At the back of a conveyor stand, this member joins the rails and carries the conveyor's prop. Positions are from its middle and its underside; left is as seen from the front.

- It fits between the rails, 314 mm apart inside, flush underneath.
- Two prop brackets slide on from the ends and sit at ±61 mm. Inside they measure 30.7 mm front to back and 40.7 mm high.
- Corner angles on the front face have 5 mm holes: left at 139 mm (20 high) and 119 (30), right at 139 (30) and 119 (20).
- Each rear leg's sleeve bears on the back face, and one of its M8 screws enters from below at ±118 mm, on the centre line.
- Each bracket brings an estimated 410 N, sloping down and forwards, and a twist of up to 37 N m towards its rail.
- Indoor use with some oil. Yearly need: 300.

Twist decides the section here, because the prop stands behind the member and turns it. A closed tube suits that: 30 x 40 x 2 mm in S355, sawn to 314 mm, drilled in a jig and powder coated.

In the closed wall, 37 N m gives 37,000 / (2 × 28 × 38 × 2) = 9 MPa of shear. An open section of the same wall would see about 3 × 37,000 / (132 × 2²) = 210 MPa, which is at the steel's shear yield.

Bending is small too. Held only at its ends, and with the full 410 N taken across the 30 mm depth, the member sees 410 × 96 = 39 N m. Over 2.4 cm³ that is 16 MPa.

The outside size leaves the brackets 0.7 mm of play, so they slide along the tube. The wall is too thin for an M8 thread, so the sleeve screws at ±118 mm get rivet nuts, in 11.2 mm holes with room for the coat. The corner angles are riveted to the front face.

The part in CadQuery (millimetres):

```python
"""Rear member. The origin is the tube's centre, 20 mm above its underside; +x is the back, +z is up."""

import cadquery as cq

RIVET_HOLE = 5
RIVNUT_D = 11
RIVNUT_HEAD = 12
COAT = 0.2  # room for the powder coat
WALL, INSIDE_R = 2, 1
RAIL_W, RAIL_H = 30, 40
RAIL_Y = 172
INNER_Y = RAIL_Y - RAIL_W / 2
RIVETS_A, RIVETS_B = [(18, 10), (38, 0)], [(18, 0), (38, 10)]  # from the corner, and above the middle
LUG_PITCH = 54
SIDES = (1, -1)  # left (+y), right


def tube(w, h, length, wall=WALL):
    outer = cq.Workplane("XY").box(w, length, h).edges("|Y").fillet(wall + INSIDE_R)
    inner = cq.Workplane("XY").box(w - 2 * wall, length, h - 2 * wall).edges("|Y").fillet(INSIDE_R)
    return outer.cut(inner)


REAR_NUTS = [(0, s * (RAIL_Y - LUG_PITCH)) for s in SIDES]
MEMBER_RIVETS = [(INNER_Y - d, z) for d, z in RIVETS_B] + [(d - INNER_Y, z) for d, z in RIVETS_A]

member = (
    tube(RAIL_W, RAIL_H, 2 * INNER_Y)
    .copyWorkplane(cq.Workplane("YX", origin=(0, 0, -RAIL_H / 2)))
    .pushPoints([(y, x) for x, y in REAR_NUTS])
    .cskHole(RIVNUT_D + COAT, RIVNUT_HEAD + COAT, 90, depth=4 * WALL)
    .copyWorkplane(cq.Workplane("ZY", origin=(-RAIL_W / 2, 0, 0)))
    .pushPoints([(z, y) for y, z in MEMBER_RIVETS])
    .hole(RIVET_HOLE, depth=3 * WALL)
)

result = member
```
